A gas-tight robot hull needs its floor and two end walls as one piece. Heights are from the floor's underside, x and y from the hull's middle.

- The hull is 980 long; the walls end 177 up, under a welded rim.
- Side plates are welded on at x = ±198 and cut to suit this piece.
- Rear wall: four M22 fittings 153 up at x = ±40 and ±110, with 28 mm seals.
- Rear wall: two M5 bolts 67 up at x = ±193, each pulling 800 N.
- Bosses of 20 mm are welded outside both walls at x = ±189, 39 and 140 up, and on the floor at x = ±164.
- Inside pressure up to 2 kPa; a 10 kg battery on the floor bosses, with 3 g shocks.
- Wet mine, falling stones; aluminium is barred.
- 20 a year, without special dies.

The pressure is slight: 2 kPa on an end wall of 396 x 177 is 140 N. Knocks and welding matter more, so I take 2 mm S355.

One blank bent twice into a U leaves no seam between floor and ends; only the side plates and the rim need long welds. The bends have 2 mm inside radius.

A flat wall 396 wide would drum and dent. Each end gets two pressed ribs, 340 long, 8 wide on top and 3 high, 68 and 120 up. There they clear the bosses by 13 mm and stay below the fittings' seals, which need flat sheet.

A turret press punches the holes and forms the ribs with a standard tool before bending, so no die is made. The fitting holes are 22.5 and the bolt holes 5.5. The bolts sit only 5 mm from the side plates, so their pull goes into those plates rather than bending the wall.

CAD program (FreeCAD, mm):

```python
"""Hull tub."""

import FreeCAD as App
import Part
from FreeCAD import Vector

M3, M4, M5, M6, M8 = 3, 4, 5, 6, 8
CLEAR = {M3: 3.4, M4: 4.5, M5: 5.5, M6: 6.6, M8: 9.0}
HULL_W, HULL_L, FLOOR_Z, RIM_Z = 400, 980, 65, 245
TUB_T, SIDE_T, RIM_T, BEND_R = 2, 2, 3, 2
WALL_OUT = HULL_W / 2
WALL_IN = WALL_OUT - SIDE_T
TUB_H = RIM_Z - RIM_T - FLOOR_Z
RIB_W, RIB_H = 8, 3  # flat top and height of every pressed rib
END_RIB_L, END_RIB_Z = 340, (133, 185)
PANEL_D = 22
PANEL_Z = 218
PANEL_X = {"Stop button": -110, "Key switch": -40, "Charge socket": 40, "Purge valve": 110}
AXLE_Z = 132
BASE_T = 10
BASE_AT = WALL_IN - BASE_T
DRAW_AT = BASE_AT + BASE_T / 2


def slot(a, r, z):
    """Slot outline at height z, with its end arcs of radius r centred at x = -a and a."""
    return Part.Wire([
        Part.LineSegment(Vector(-a, -r, z), Vector(a, -r, z)).toShape(),
        Part.Arc(Vector(a, -r, z), Vector(a + r, 0, z), Vector(a, r, z)).toShape(),
        Part.LineSegment(Vector(a, r, z), Vector(-a, r, z)).toShape(),
        Part.Arc(Vector(-a, r, z), Vector(-a - r, 0, z), Vector(-a, -r, z)).toShape(),
    ])


def rib(length):
    """What a pressed rib adds above z = 0; the same, one sheet thickness lower, is its hollow."""
    a = (length - RIB_W) / 2
    return Part.makeLoft([slot(a, RIB_W / 2 + RIB_H, 0), slot(a, RIB_W / 2, RIB_H)], True, True)


def rib_hollow(length, thickness):
    return rib(length).translated(Vector(0, 0, -thickness))


def bent_block(length, height, z, radius):
    """Block across the tub, standing on height z, with its two long bottom edges rounded."""
    block = Part.makeBox(2 * WALL_IN, length, height, Vector(-WALL_IN, -length / 2, z))
    bottom = [e for e in block.Edges
              if abs(e.CenterOfMass.z - z) < 1e-3 and abs(e.CenterOfMass.x) < 1e-3]
    return block.makeFillet(radius, bottom)


TUB_RIBS = [
    App.Placement(Vector(0, end * HULL_L / 2, z - FLOOR_Z), App.Rotation(Vector(1, 0, 0), -90 * end))
    for end in (-1, 1) for z in END_RIB_Z
]

tub = bent_block(HULL_L, TUB_H, 0, BEND_R + TUB_T)
tub = tub.cut(bent_block(HULL_L - 2 * TUB_T, 2 * TUB_H, TUB_T, BEND_R))

tub = tub.fuse([rib(END_RIB_L).transformed(p.toMatrix()) for p in TUB_RIBS]).removeSplitter()
tub = tub.cut([rib_hollow(END_RIB_L, TUB_T).transformed(p.toMatrix()) for p in TUB_RIBS])

holes = [
    Part.makeCylinder((PANEL_D + 0.5) / 2, HULL_L, Vector(x, 0, PANEL_Z - FLOOR_Z), Vector(0, 1, 0))
    for x in PANEL_X.values()
]
holes += [
    Part.makeCylinder(CLEAR[M5] / 2, HULL_L, Vector(x, 0, AXLE_Z - FLOOR_Z), Vector(0, 1, 0))
    for x in (-DRAW_AT, DRAW_AT)
]
tub = tub.cut(holes).removeSplitter()

result = tub
Part.show(result)
```
